The small rollers under the upper run of a robot's track turn on axles that stand out from the hull, and a strap steadies each axle's outer end. The strap needs a second support, which holds it 66.4 mm from the hull's side, level with the axle's own end; an M6 screw, tightened to about 7 kN, runs from the strap into the hull along the support's axis. That axis lies 26.6 mm from the centre of the 38 mm roller, amid mud and stones, and a year's robots take 48.

All this piece does is keep a distance under a screw's pull, so it is a length of tube, sawn to 66.4 mm. The length matters most: if it were wrong, the strap would pull the axle askew.

The roller's surface passes 7.6 mm from the axis. A 12 mm tube leaves 1.6 mm to it. A wall of 2.5 mm gives a 7 mm bore, in which the M6 screw has 0.5 mm all round. The screw's 7 kN then presses on 75 mm² of metal with 94 MPa, which 304 stainless steel bears well. Stones would chip paint or zinc off a tube in this place, and stainless needs neither.

The model, in OpenSCAD:

```openscad
// Roller stay.

$fn = 96;

HULL_INSIDE = 118;
SIDE_T = 10;
HULL_SIDE = HULL_INSIDE + SIDE_T;
WHEEL_Y = 144;
WHEEL_W = 56;
FLANGE_T = 6;
CORE_Y = WHEEL_Y + FLANGE_T;
CORE_W = WHEEL_W - 2 * FLANGE_T;
ROLLER_END = CORE_Y + CORE_W + 0.4;
eps = 0.01;

module tube(d, wall, start, end) {
    translate([0, 0, start])
        difference() {
            cylinder(d = d, h = end - start);
            translate([0, 0, -eps])
                cylinder(d = d - 2 * wall, h = end - start + 2 * eps);
        }
}

module roller_stay() {
    tube(12, 2.5, 0, ROLLER_END - HULL_SIDE);
}

roller_stay();
```
